Inside a robot's upright column, a tube of 228 mm bore and 8 mm wall, a stiffener is wanted just below the boss that carries the arm. The boss is 130 mm across and level; it enters from +y, ends 92 mm from the column's axis, and its own axis lies 58 mm above the stiffener's top face. It presses down with up to 12 kN and bends the wall with about 1 kN m. The part is welded to tube and boss. A harness must pass within 30 mm of the column's axis, and six M12 screws with 18 mm heads must be dropped and driven from above, at (0, 82), (-82, 0), (±71, 71) and (±71, -71). The tube is raw, so its bore varies. Yearly need: 40.

The 8 mm wall would dish where the boss bends it, so a flat plate across the tube holds it round. It is S235, 12 thick, laser-cut in one operation with every opening.

A raw tube will not take a close-fitting disc. The plate is 225 across, which leaves 1.5 all round for the weld, and three nibs reach out to 232. They are dressed to the actual bore, all three to the same radius, and so centre the plate. Dressing only takes metal off, so nibs that reached just 227.8, to suit the nominal bore, would be too short for any larger one. A tube 1% over size has a bore of 230.4 and would leave them 1.3 short all round, more than the 1 that is free beside a screw's head. From 232, each nib loses 0.8 in that tube and 2 in one of nominal bore.

At 58 below its axis the boss is 2 × √(65² − 58²) = 58.7 wide, so the notch is 59.3. A 100 hole passes the harness. Each screw has a way 20 wide for its 18 head. The four outer ways run out through the rim, since closed holes there would leave a strip of only 2.5. The way at (0, 82) opens into the notch.

CAD program (OpenSCAD, mm):

```openscad
// Lower diaphragm.

$fn = 360;

SHOULDER_Z = 964;
SHELF_ANGLE = 45;  // the bolts' places are listed below in a frame that is turned so far about the column's axis

RIB_BOLTS = [[0, 100], [58, 58], [100, 0], [-100, 0], [-58, 58]];  // inside the column
POST_BOLT = [0, -100];
COLUMN_BOLTS = [each RIB_BOLTS, POST_BOLT];
COLUMN_D = 244;
COLUMN_WALL = 8;
COLUMN_TOP = 1042;
WELD_GAP = 1.5;  // all round what slides over or into the raw tube
BOSS_D = 130;
BOSS_END = 92;
// they hold the column round above and below the boss
UPPER_DIAPHRAGM_T = 20;
LOWER_DIAPHRAGM_T = 12;
DIAPHRAGM_HOLE = 100;
DRIVER_WAY = 20;
DIAPHRAGM_OFF = COLUMN_TOP - UPPER_DIAPHRAGM_T - SHOULDER_Z;

function polar(r, angle) = r * [cos(angle), sin(angle)];

// Of a ring, about +x.
module sector(inside, outside, half) {
    polygon([
        for (a = [-half:half]) polar(outside, a),
        for (a = [-half:half]) polar(inside, -a)
    ]);
}

// Centred by three nibs, which are cut 2 beyond the tube's nominal bore and dressed to the actual one;
// notched for the boss, with a way for the driver to each of the column's bolts.
module diaphragm(thick) {
    notch = sqrt(pow(BOSS_D / 2, 2) - pow(DIAPHRAGM_OFF, 2)) + 0.3;
    inside = COLUMN_D / 2 - COLUMN_WALL;
    way = DRIVER_WAY / 2;
    way_start = norm(RIB_BOLTS[1]);

    linear_extrude(thick)
        difference() {
            union() {
                circle(inside - WELD_GAP);
                for (angle = [20, 160, 270])
                    rotate(angle) sector(inside - 10, inside + 2, 8);
            }
            circle(d = DIAPHRAGM_HOLE);
            rotate(SHELF_ANGLE)
                for (p = COLUMN_BOLTS)
                    if (norm(p) < inside - DRIVER_WAY)
                        translate(p) circle(way);
                    else
                        hull() {
                            translate(p) circle(way);
                            translate(2 * p) circle(way);
                        }
            polygon([
                [way, way_start], [way, BOSS_END], [notch, BOSS_END], [notch, COLUMN_D],
                [-notch, COLUMN_D], [-notch, BOSS_END], [-way, BOSS_END], [-way, way_start]
            ]);
        }
}

diaphragm(LOWER_DIAPHRAGM_T);
```
